In a small clockwork motor, this gear takes the spring's torque from a ratchet and passes it to the crank. Distances along the arbor start at the ratchet's face.

- It runs on a round steel seat, 3.4 mm across, between the ratchet and an arbor collar at 2.95 mm.
- It drives a steel pinion 9.8 mm away: 8 teeth, module 0.4, 20 degrees, shifted by +0.4 module, with its face from 0.6 to 3.5 mm. Another wheel overlaps beyond 3.5 mm.
- The ratchet has two opposite spring fingers. Their tips are 1.4 mm wide and 1.5 mm long, centred 5.2 mm from the axis, and rise 0.6 mm toward the gear. They must push it one way and slip over it the other way during winding.
- Torque: 43 N mm at most.
- Light oil, room humidity.
- 50,000 a year.

The centre distance and the pinion settle the tooth count: 2 × 9.8 / 0.4 - 8 = 41. Shifting the teeth by -0.4 module matches the pinion, and 0.08 mm of backlash is taken out of this gear.

Tooth load is 43 / 8.2 = 5.2 N. Over 2.2 mm of shared face that is 6 MPa before the form factor, and even five times as much suits acetal. Acetal also slides well on the steel seat and under the fingers, and one moulding gives teeth, bore and catches.

The gear is 2.8 mm thick, which leaves 0.15 mm of end play, and its bore is 3.5 mm. Six windows, 2.4 mm round the gear and 2.0 mm across, take the finger tips. Both fingers drop in together every 60 degrees. More than 1.2 mm of plastic remains between window and tooth root. The bore is countersunk toward the collar.

CAD program (CadQuery, mm):

```python
"""Main gear."""

from math import acos, cos, degrees, pi, radians, sin, tan
import cadquery as cq

STEEL = 0.5
PLAY = 0.1
EDGE_BREAK = 0.3
MAIN_MODULE = 0.4
PRESSURE = 20.0
SHIFT = 0.4
BACKLASH = 0.08
DEDENDUM = 1.25
WHEEL_ADDENDUM, ROOT_R = 1.15, 0.12  # contact ratio 1.2 with the pivots pushed apart
MAIN_TEETH = 41
PINION_TEETH = 8
CRANK_PHASE = -75.0
ARBOR_BEARING = 133.0
ARBOR_SEAT_D = 3.4
FINGER_R = 5.2
MAIN_GEAR_T, WINDOWS, WINDOW_L, WINDOW_W = 2.8, 6, 2.4, 2.0


def polar(r, angle, centre=(0, 0)):
    return centre[0] + r * cos(radians(angle)), centre[1] + r * sin(radians(angle))


def tip_radius(module, teeth):
    return module * (teeth / 2 + WHEEL_ADDENDUM - SHIFT)


def gear(module, teeth, dedendum=DEDENDUM):
    """Involute spur gear with a tooth on +x; wheels have round roots, and all the backlash."""
    pitch, tip = module * teeth / 2, tip_radius(module, teeth)
    base, root = pitch * cos(radians(PRESSURE)), pitch - module * (SHIFT + dedendum)

    def half(r):
        angle = acos(base / max(r, base))
        thick = (module * (pi / 2 - 2 * SHIFT * tan(radians(PRESSURE))) - BACKLASH) / (2 * pitch)
        return degrees(thick + tan(radians(PRESSURE)) - radians(PRESSURE) - tan(angle) + angle)

    low = max(base, root + ROOT_R)
    mid = (low + tip) / 2
    step = 360 / teeth
    outline = cq.Workplane("XY").moveTo(*polar(low, -half(low)))
    for k in range(teeth):
        at = k * step
        outline = (
            outline
            .threePointArc(polar(mid, at - half(mid)), polar(tip, at - half(tip)))
            .lineTo(*polar(tip, at + half(tip)))
            .threePointArc(polar(mid, at + half(mid)), polar(low, at + half(low)))
            .threePointArc(polar(root, at + step / 2), polar(low, at + step - half(low)))
        )
    return outline.close()


def meshed(angle, teeth, mate_teeth, line):
    """The angle of a gear that meshes with one at angle; line runs from that one to it."""
    return line + 180 - (angle - line) * teeth / mate_teeth + 180 / mate_teeth


CRANK_ANGLE = CRANK_PHASE - 90
MAIN_GEAR_ANGLE = meshed(CRANK_ANGLE, PINION_TEETH, MAIN_TEETH, ARBOR_BEARING)

windows = (
    cq.Workplane("XY")
    .polarArray(FINGER_R, 90, 360, WINDOWS)
    .rect(WINDOW_W, WINDOW_L)
    .extrude(MAIN_GEAR_T)
    .edges("|Z")
    .fillet(STEEL / 2)
)

result = (
    gear(MAIN_MODULE, MAIN_TEETH)
    .extrude(MAIN_GEAR_T)
    .rotate((0, 0, 0), (0, 0, 1), MAIN_GEAR_ANGLE)
    .cut(windows)
    .faces(">Z")
    .workplane(origin=(0, 0, MAIN_GEAR_T))
    .cskHole(ARBOR_SEAT_D + PLAY, ARBOR_SEAT_D + PLAY + 2 * EDGE_BREAK, 90)
)
```
